- Shields the electronics in a cargo drone's nose from rain and dust.
- Datum: aircraft centre, y forward, z = 0 on the nose floor. Sizes in mm.
- The floor is 177 either side and ends at y = 400; from y = 335 it rises at 17°. Corners are cut from (±177, 312) to (±128, 400).
- Behind y = 286 the cover stands on plates at z = 67.
- M4 threads below those plates at (±154, 168). A battery begins at y = 161, its top at z = 139.
- In front, a latch has two 4 mm pegs at x = ±25, z = 71.
- Instruments and leads reach z = 60, within x = ±110 and y = 360.
- Foam strip 3 high and 3.5 wide seals the edge.
- Wind of flight, sun, rough handling. 500 a year, removed for service.

The nose needs a closed, curved shell with a rim that steps over the frame. At 500 a year I injection-mould it in PC-ABS, which is tough when dropped. Plain PC-ABS turns brittle in the sun and would lose that toughness, so I take a UV-stabilised grade. The wall is 2.5 mm but for four shallow dimples in the roof, with 1° of draft and a 7 mm radius where roof meets sides, so that it fills and cools evenly and pulls straight off its core.

The roof falls toward the front and sheds rain, with a raised hump along the middle. The rim follows plates and sloping floor at 2.2 mm, which squeezes the 3 mm foam by 0.8. On the step between them the rim faces the frame's upright end at y = 286, and has to lean a little to leave the mould. A lean of 1.5 would open the gap from 2.2 at the top to 3.7 at the floor, and below z = 31 the foam would fall short, by up to 0.7. So the rim leans by only 0.6, half a degree, with a gap of 1.8 at the top and 2.4 at the floor. That squeezes the same foam by 1.2 at the top and 0.6 at the floor.

Two tabs at the back reach the M4 threads. Small feet under them stand on the plate, so the screws can't crush the foam. The front needs only two 4.2 mm holes for the latch's pegs. They lie across the mould's pull, so they are drilled afterwards and the mould needs no slides.

The part in CadQuery (millimetres):

```python
"""Nose cover, in UV-stabilised PC-ABS. Here z is measured from the ground, and the nose floor lies at z = 479. What is marked tail, or runs only for end 1, belongs to the tail cover."""

import math
import cadquery as cq

PLATE = 3.04
ARM_Z = 511  # arm axes and the middle of the frame, above the ground
BEAM_H = 64
RAIL_END = 286
FRAME_TOP, FRAME_LOW = ARM_Z + BEAM_H / 2, ARM_Z - BEAM_H / 2
SCREW_X = 154  # line of the screws in the rails' top and bottom
COVER_W, COVER_WALL, COVER_DRAFT, COVER_EDGE_R = 177, 2.5, 1, 7
NOSE_FROM, NOSE_END = 176, 400
CHIN_L = 65
CHIN_ANGLE = 17
GASKET = 2.2
NOSE_PLAN = ((COVER_W, 312, 60), (128, NOSE_END, 30))
NOSE_ROWS = [(170, 579, 617, 645), (255, 577, 609, 644.5), (284, 575, 602.5, 644), (318, 568, 588, 634.5), (345, 555, 571, 619.5), (405, 526, 539, 585)]
HUMP_FOOT_X, HUMP_TOP_X = 63, 47
LOFT_STEPS = 10  # steps of the roof's loft from one row to the next
DIMPLE_R, DIMPLE_DEPTH, DIMPLE_BACK, DIMPLE_XS = 6, 0.8, 15, (74, 164)  # ball-ended, along the inner edge of each roof
TAB_W, TAB_L, TAB_T = 22, 8, 6
LATCH_PEG_X = 25
LATCH_PEG_Z = 550
LATCH_PEG_D = 4
CLEAR = {4: 4.5}
DOWN = (0, 0, -1)
BOTH = (-1, 1)


def tan(angle):
    return math.tan(math.radians(angle))


def mirrored(half):
    """An outline from its +x half."""
    return [*half, *[(-p[0], *p[1:]) for p in reversed(half)]]


def outline(corners, z):
    """A wire at height z through corners (x, y, radius)."""
    points, runs = [cq.Vector(c[0], c[1], z) for c in corners], []
    for k, (p, corner) in enumerate(zip(points, corners)):
        a, b = (points[k - 1] - p).normalized(), (points[(k + 1) % len(points)] - p).normalized()
        r, half = corner[2], a.getAngle(b) / 2
        if r:
            runs.append((p + a * (r / math.tan(half)), p + (a + b).normalized() * (r / math.sin(half) - r), p + b * (r / math.tan(half))))
        else:
            runs.append((p,))
    edges = []
    for run, following in zip(runs, runs[1:] + runs[:1]):
        if len(run) > 1:
            edges.append(cq.Edge.makeThreePointArc(*run))
        if (run[-1] - following[0]).Length > 1e-6:
            edges.append(cq.Edge.makeLine(run[-1], following[0]))
    return cq.Wire.assembleEdges(edges)


def inset(corners, by):
    """The corners of an outline moved inward, with their radii."""
    points, moved = [cq.Vector(c[0], c[1], 0) for c in corners], []
    sense = math.copysign(1, sum(a.cross(b).z for a, b in zip(points, points[1:] + points[:1])))
    for k, (p, corner) in enumerate(zip(points, corners)):
        a, b = (p - points[k - 1]).normalized(), (points[(k + 1) % len(points)] - p).normalized()
        q = p + cq.Vector(-(a + b).y, (a + b).x, 0) * (sense * by / (1 + a.dot(b)))
        r = corner[2] if len(corner) > 2 else 0
        moved.append((q.x, q.y, r and max(r - by * math.copysign(1, a.cross(b).z * sense), 0.3)))
    return moved


def rectangle(x0, x1, y0, y1, r=0):
    return [(x0, y0, r), (x1, y0, r), (x1, y1, r), (x0, y1, r)]


def prism(corners, z0, z1, draft):
    """An outline at z0 carried to z1, narrowing by the draft."""
    far = inset(corners, abs(z1 - z0) * tan(draft))
    return cq.Solid.makeLoft([outline(corners, z0), outline(far, z1)], True)


def section(rows, t):
    """The closed wire at t, from 0 to 1, between the first and the last of four rows of control points."""
    weights = ((1 - t) ** 3, 3 * t * (1 - t) ** 2, 3 * t**2 * (1 - t), t**3)
    edges = []
    for grid in zip(*rows):
        run = [sum((p * w for p, w in zip(column, weights)), cq.Vector(0, 0, 0)) for column in zip(*grid)]
        edges.append(cq.Edge.makeBezier(run))
    return cq.Wire.assembleEdges(edges)


def skin(sections):
    """A smooth solid through sections across y; each is a closed chain of Bezier curves, given by their control points."""
    def handle(k, toward):
        a, b = sections[max(k - 1, 0)], sections[min(k + 1, len(sections) - 1)]
        reach = (sections[toward][0][0].y - sections[k][0][0].y) / 3 / (b[0][0].y - a[0][0].y)
        return [[p + (v - u) * reach for p, u, v in zip(*runs)] for runs in zip(sections[k], a, b)]

    bays = []
    for k in range(len(sections) - 1):
        rows = (sections[k], handle(k, k + 1), handle(k + 1, k), sections[k + 1])
        bays.append(cq.Solid.makeLoft([section(rows, step / LOFT_STEPS) for step in range(LOFT_STEPS + 1)]))
    return bays[0].fuse(*bays[1:], tol=1e-4)


def taper(at, along, d, length, draft=1):
    return cq.Solid.makeCone(d / 2, d / 2 - length * tan(draft), length, cq.Vector(*at), cq.Vector(*along))


COVER_SEAT = FRAME_TOP + PLATE
SKY = 660


def cover_plan():
    return mirrored([(COVER_W, NOSE_FROM, 0), *NOSE_PLAN])


def under_edge(lift):
    """All that lies under a cover's edge: the plates, the step, and the floor with its slope, raised by lift."""
    knee, far = NOSE_END - CHIN_L, NOSE_END + 80
    # The frame's end is upright; the step leans half a degree for the mould, and stays near enough to squeeze the foam down to the floor
    edge = [(100, COVER_SEAT), (RAIL_END - 0.4, COVER_SEAT), (RAIL_END + 0.2, FRAME_LOW), (knee, FRAME_LOW), (far, FRAME_LOW + (far - knee) * tan(CHIN_ANGLE)), (far, 380), (100, 380)]
    return cq.Workplane("YZ").polyline([p[:2] for p in inset(edge, -lift)]).close().extrude(260, both=True)


def nose_roof(wall):
    """Runs through the rows; each section is a chain of tangent curves over cheeks and hump."""
    sections, beyond = [], COVER_W + 10
    for k, (y, side, foot, crown) in enumerate(NOSE_ROWS):
        a, b = NOSE_ROWS[max(k - 1, 0)], NOSE_ROWS[min(k + 1, len(NOSE_ROWS) - 1)]
        sink = wall * (math.hypot(1, (a[3] - b[3]) / (b[0] - a[0])) - 1)
        half = [(beyond, 440), (beyond, side - (foot - side) / 8), ((COVER_W + HUMP_FOOT_X) / 2, (side + foot) / 2 + 4), (HUMP_FOOT_X, foot), (HUMP_TOP_X, crown)]
        p = [cq.Vector(x, y, z - sink) for x, z, _ in inset(mirrored(half), wall)]
        cheek_end, hump_mid = p[3] + (p[2] - p[3]) * 0.25, (p[3] + p[4]) * 0.5
        left = [[p[0], p[1]], [p[1], p[2], cheek_end], [cheek_end, p[3], hump_mid], [hump_mid, p[4], p[4] + (p[5] - p[4]) * (1 / 6)]]
        right = [[cq.Vector(-v.x, v.y, v.z) for v in run[::-1]] for run in left[::-1]]
        sections.append([*left, [left[-1][-1], right[0][0]], *right, [p[-1], p[0]]])
    return skin(sections)


def cover_body(wall=0):
    """A cover as a solid, or with wall the room inside it."""
    body = cq.Workplane(obj=prism(inset(cover_plan(), wall), FRAME_LOW - 2, SKY, COVER_DRAFT)).intersect(cq.Workplane(obj=nose_roof(wall)))
    walls = body.faces().filter(lambda f: abs(f.normalAt().z) < 0.1 and f.Center().y > NOSE_FROM + wall + 6)
    rim = walls.edges().filter(lambda e: e.BoundingBox().zmin > FRAME_LOW)
    return rim.fillet(COVER_EDGE_R - wall)


def peg_holes():
    face = NOSE_END - (LATCH_PEG_Z - FRAME_LOW + 2) * tan(COVER_DRAFT)
    return (
        cq.Workplane("XZ", origin=(0, face + 0.5, LATCH_PEG_Z))
        .pushPoints([(i * LATCH_PEG_X, 0) for i in BOTH])
        .circle((LATCH_PEG_D + 0.2) / 2)
        .extrude(COVER_WALL + 1.5)
    )


def cover_tabs():
    return [rectangle(i * SCREW_X - TAB_W / 2, i * SCREW_X + TAB_W / 2, NOSE_FROM - TAB_L - 6, NOSE_FROM + 2.5, 2) for i in BOTH]


def cover_shell(body):
    """Outer and inner skin, joined by a flat rim."""
    return body.cut(cover_body(COVER_WALL))


def dimple(body, x):
    y = NOSE_FROM + DIMPLE_BACK
    inside = cq.Edge.makeLine(cq.Vector(x, y, SKY), cq.Vector(x, y, ARM_Z)).intersect(body.val())
    point = max(inside.Vertices(), key=lambda v: v.Z).Center()
    roof = body.val().facesIntersectedByLine((x, y, SKY), DOWN)[0]
    centre = point + roof.normalAt(point) * (DIMPLE_R - DIMPLE_DEPTH)
    return cq.Workplane("XZ", origin=centre.toTuple()).sphere(DIMPLE_R)


cover = cover_body()
part = cover_shell(cover).cut(under_edge(GASKET))

for tab, i in zip(cover_tabs(), BOTH):
    screw = (i * SCREW_X, NOSE_FROM - TAB_L)
    part = part.union(cq.Workplane(obj=prism(tab, COVER_SEAT + GASKET, COVER_SEAT + TAB_T, 2)))
    part = part.union(cq.Workplane(obj=taper((*screw, COVER_SEAT + GASKET), DOWN, 9, GASKET, 2)))
    part = part.cut(cq.Workplane(obj=taper((*screw, COVER_SEAT + TAB_T), DOWN, CLEAR[4] + 0.2, TAB_T)))

for x in DIMPLE_XS:
    for i in BOTH:
        part = part.cut(dimple(cover, i * x))

result = part.cut(peg_holes())
```
